Bare optical fibres lie in a bay of a transceiver's base, directly under a slot in which the release slider's bridge moves. They need a roof there that keeps out dust and stops radiation. With y measured from the nose's face, the bay is 9.0 wide and open at the top, level with the shells' seam. The slot above it runs from y 23.0 to 30.0. Pockets for two springs begin 5.35 either side of the centre plane and end at y 25.9, and the slider's fingers move 5.45 from it. The bridge's underside passes 0.65 above the seam. Past the slot's ends the cover closes on the seam, with a recess for the roof 0.2 deep and 10.8 wide, from y 21.6 to 31.4. The part carries no load, sees 0 to 70 °C and must connect to the metal base. One goes in each of 50,000 modules a year.

A flat plate does this. I blank it from 0.2 stainless 304 strip and tumble it, as a burr could nick a fibre or catch the slider. Conductive glue holds it on the base and earths it. The plate takes up the full depth of the cover's recess, so the glue goes along its two side edges, between y 26.5 and 29.5 and no higher than the plate, with none underneath.

It is 10.5 wide, so it rests on 0.75 of metal on each side of the bay and stops 0.1 short of the spring pockets. At 9.4 long it reaches 1.2 past both ends of the slot. The bridge clears it by 0.45. Corners are rounded to 0.5.

The model, in OpenSCAD:

```openscad
// Fibre shield. It roofs the fibre bay under the slider's bridge, against dust and radiation.
//
// x runs across from the centre plane, y back from the nose's face, z up from the axis of the optical port; the seam is at z 2.25.

$fn = 96;

BODY_TOP = 4.5;
SEAM = BODY_TOP - 2.25; // where the shells meet; the plate lies on it
STROKE = 2.0;
STRIP_T = 0.5;
STRIP_R = 0.5;
BRIDGE_Y = [26.2, 29.8];
FINGER_Y = BRIDGE_Y[0] - STRIP_R - STRIP_T;
SLOT_Y = [FINGER_Y - STROKE - 0.2, BRIDGE_Y[1] + 0.2];
SHIELD_W = 10.5;
SHIELD_T = 0.2;
SHIELD_R = 0.5;
SHIELD_Y = [SLOT_Y[0] - 1.2, SLOT_Y[1] + 1.2];

module shield() {
    translate([0, (SHIELD_Y[0] + SHIELD_Y[1]) / 2, SEAM])
        linear_extrude(SHIELD_T)
            offset(r = SHIELD_R)
                offset(delta = -SHIELD_R)
                    square([SHIELD_W, SHIELD_Y[1] - SHIELD_Y[0]], center = true);
}

shield();
```
